This plate closes the top and inner side of a welded box leg, which arches over a steered tractor wheel.

- Datum: the vertical steering axis, through the tyre's middle, and the ground.
- Two upright side plates, 8 thick, stand 234 apart. They'll be cut to this part's outline.
- A steering pin's flange sits on the leg's top, at 833. Its 95 mm hub passes down through the leg. Six M12 bolts on a 136 circle, at 0 and ±38° from the fore-and-aft line at each end, pass into a block beneath.
- The tyre's top is at 770, and a lower skin of the box lies at 796.
- A 15 mm motor plate stands 157 to 172 inboard. The motor reaches 274 inboard, up to 460 high. A removable guard covers it up to 535.
- Nothing may pass 290 inboard, where the vines are.
- Wheel load: 5.2 kN, 13 with shocks.
- 100 a year, four per machine.

One folded plate replaces four welded ones and keeps seams out of the leg's outer corners. It is 8 mm S235, 234 wide, so it drops between the side plates.

From a short lip 80 outboard of the axis it runs level at 833 under the flange. Two 45° bends then lead it down to a face at 279 inboard. It ends at 540, above motor and guard. The inner bend radius is 10.

The wheel load acts 164.5 from the motor plate's middle, and this plate stands 110.5 beyond that. So it carries 13 x 164.5 / 110.5 = 19 kN, or 10 MPa over 234 x 8 mm². That leaves plenty for the wheel's pull.

The hub gets a 97 mm hole and the bolts 13.5 mm holes, because the block beneath does the locating. The holes come within 14 mm of the outboard bend, so they are drilled after folding, which would pull them out of shape.

CAD program (CadQuery, mm):

```python
"""Leg back."""

import math

import cadquery as cq

SIDES = (-1, 1)
CLEAR = {3: 3.4, 4: 4.5, 5: 5.5, 6: 6.6, 8: 9, 10: 11, 12: 13.5, 16: 17.5}
KINGPIN_Z = 796
LEG_HALF, LEG_T, LEG_BEND = 125, 8, 10
LEG_IN = LEG_HALF - LEG_T
LEG_NOSE = -80
LEG_TOP = 833
LEG_SOFFIT = KINGPIN_Z
LEG_BACK = 279
LEG_RIDGE = [(LEG_NOSE, LEG_SOFFIT), (LEG_NOSE, LEG_TOP), (195, LEG_TOP), (LEG_BACK, 749), (LEG_BACK, 540)]
FLANGE_PCD = 136
FLANGE_TURNS = (-38, 0, 38)
FLANGE_HUB_D = 95
FLANGE_BOLTS = [
    (-k * FLANGE_PCD / 2 * math.sin(math.radians(angle)), k * FLANGE_PCD / 2 * math.cos(math.radians(angle)))
    for k in SIDES
    for angle in FLANGE_TURNS
]

# the inner face of the folded strip; the two rear bends turn 45 degrees each
MITRE = LEG_T * math.tan(math.radians(22.5))
LEG_INNER = [
    (LEG_NOSE + LEG_T, LEG_SOFFIT),
    (LEG_NOSE + LEG_T, LEG_TOP - LEG_T),
    (195 - MITRE, LEG_TOP - LEG_T),
    (LEG_BACK - LEG_T, 749 - MITRE),
    (LEG_BACK - LEG_T, 540),
]

leg = cq.Workplane("XZ").polyline(LEG_RIDGE + LEG_INNER[::-1]).close().extrude(LEG_IN, both=True)
for corners, radius in ((LEG_RIDGE, LEG_BEND + LEG_T), (LEG_INNER, LEG_BEND)):
    for x, z in corners[1:-1]:
        leg = leg.edges(cq.selectors.NearestToPointSelector((x, 0, z))).fillet(radius)

result = (
    leg.faces(">Z")
    .workplane(origin=(0, 0, LEG_TOP))
    .hole(FLANGE_HUB_D + 2)
    .pushPoints(FLANGE_BOLTS)
    .hole(CLEAR[12])
)
```
